- One of two rods that push a stripper bar down to knock used tips off a pipette.
- Heights are from the cylinder block's underside.
- It slides in a 4.2 mm hole through the block, from 0 to 59.
- The stripper bar, 4 thick with a 3.0 mm hole, has its top at −8 when at rest and must stay fixed to the rod.
- A return spring stands on the block, 4.5 inside and 5.5 outside. Its upper end, at 77, must push the rod up.
- The plunger's pushing face is at 83 after dispensing. It sinks 3 mm for blow-out without touching, then 5 mm more to eject.
- Room round the rod above the block: 8 mm across.
- Push: 50 N. Needed: 300 a year.

Bright 303 bar of 4 mm runs in the block's 4.2 mm hole as it comes, so only the ends and one groove need turning.

The top is at 80 mm. The plunger therefore travels its 3 mm of blow-out freely and touches the rod just as ejection starts.

At the bottom the rod steps down to 3.03 mm for 3.8 mm, a press fit of 0.03 mm in the stripper bar, with a chamfer to start it. The shoulder carries the push: 50 N on 5.4 mm² is 9 MPa, so the press fit only has to hold the bar against the return spring.

The spring needs a collar that goes on after the rod is through the block. A groove 3.2 mm in diameter and 0.65 mm wide takes a standard clip, whose underside sits on the spring at 77 mm. The core there sees 6 MPa. The top edge has a 0.4 mm chamfer. Overall the rod is 91.8 mm long.

The part in build123d (millimetres):

```python
"""Small ejector rod."""

from collections import namedtuple
from build123d import *

STANDING = (Align.CENTER, Align.CENTER, Align.MIN)
CUT = Mode.SUBTRACT
CYLINDER_H = 59
PISTON_PLATE = 4
BLOW_OUT = 3
EJECT = 5
DRIVE_Z = CYLINDER_H + 2 * PISTON_PLATE + BLOW_OUT + EJECT
ROD_NOTCH = 8
ROD_D = 4
ROD_END = (3, 4)
ROD_TOP = DRIVE_Z + ROD_NOTCH - BLOW_OUT
SPRING_L = 18
CLIP_T = 0.6
CLIP_GROOVE = (3.2, 0.65)
Size = namedtuple("Size", "piston head cord gland gland_l land bore spigot collar collar_l air cone cone_l seat stripper tip_bore tip_d tip_collar tip_l")
SMALL = Size(1, 1.8, 0.6, 1.96, 0.7, 1.2, 4.1, 4.5, 6, 8, 1.2, 3.1, 8, 5, 4, 3.4, 5.6, 6, 40)
PRESS = 0.03


def rod(d, z0, z1, mode=Mode.ADD):
    with Locations((0, 0, z0)):
        Cylinder(d / 2, z1 - z0, align=STANDING, mode=mode)


def turned(outline):
    with BuildPart() as piece:
        with BuildSketch(Plane.XZ):
            Polygon(*outline, align=None)
        revolve(axis=Axis.Z)
    return piece.part


def ejector_rod_outline(size):
    low, r = -size.collar_l, (ROD_END[0] + PRESS) / 2
    return [(r - 0.3, low - ROD_END[1] + 0.2), (r, low - ROD_END[1] + 0.8), (r, low), (ROD_D / 2, low), (ROD_D / 2, ROD_TOP - 0.4), (ROD_D / 2 - 0.4, ROD_TOP)]


size = SMALL

outline, groove = ejector_rod_outline(size), CYLINDER_H + SPRING_L + CLIP_T
with BuildPart() as pusher:
    add(turned([(0, outline[0][1]), *outline, (0, ROD_TOP)]))
    rod(ROD_D, groove - CLIP_GROOVE[1], groove, CUT)  # groove for a DIN 6799 clip
    rod(CLIP_GROOVE[0], groove - CLIP_GROOVE[1], groove)

result = pusher.part
```
